- Holds a bundle of cables in order along the outer wall of a girder on a moving portal, beside a switch box.
- Datum: the girder wall, a flat steel plate. Nine cables leave the box one above another, 36 mm apart, with their centres 47 mm off the wall. They should run on straight.
- Cables are 7 to 16 mm thick. Each passes through a push-in rubber grommet for a 24 mm hole, with a 29 mm flange.
- Load: the cables' own weight and slight shaking.
- Height free on the wall: 500 mm.
- 24 a year, fitted to the girder before painting.

Nine cables in line call for one strip with nine holes, standing out from the wall on edge. It is laser cut from S355 plate and welded along one long side, so it needs no screws.

The holes are 24 mm on the box's own 36 mm pitch, so no cable has to bend. That leaves 12 mm of steel between holes and 7 mm between the grommets' flanges.

The strip is 70 wide. With the row 47 from the wall, 11 mm of steel remains outside the holes. At 340 long it has 14 mm beyond the end holes.

At 8 mm thick it stands the girder's welding and handling, which are harder on it than the cables. The outline has a 0.5 mm break, so paint holds on the edges.

CAD program (build123d, mm):

```python
"""Cable comb. The origin is in the middle of the strip: the girder wall is at y = -35, x runs up the wall and the cables run along z."""

from build123d import *

EDGE_BREAK = 0.5  # ground on the cut edges of large plates before painting, while small ones are tumbled
DUCT_HOLE = 24
SWITCH_BOX = (800, 420, 200, 9)
GLAND_PITCH = 36
GLAND_Z = 32
BOX_BAR = (780, 50, 15)
COMB = (340, 70, 8)


def plate(size, *holes):
    """A rectangular plate on z = 0; holes are (diameter, places)."""
    with BuildPart() as part:
        with BuildSketch():
            Rectangle(size[0], size[1])
            for d, places in holes:
                with Locations(*places):
                    Circle(d / 2, mode=Mode.SUBTRACT)
        extrude(amount=size[2])
    return part.part


def gland_lanes(box):
    return [(k - (box[3] - 1) / 2) * GLAND_PITCH for k in range(box[3])]


COMB_ROW = BOX_BAR[2] + GLAND_Z - COMB[1] / 2
COMB_HOLES = [(lane, COMB_ROW) for lane in gland_lanes(SWITCH_BOX)]
blank = plate(COMB, (DUCT_HOLE, COMB_HOLES))
edges = None

edges = edges or [edge for face in blank.faces().filter_by(Plane.XY) for edge in face.outer_wire().edges()]
with BuildPart() as part:
    add(blank)
    chamfer([part.edges().sort_by_distance(edge @ 0.5)[0] for edge in edges], EDGE_BREAK)

result = part.part
```
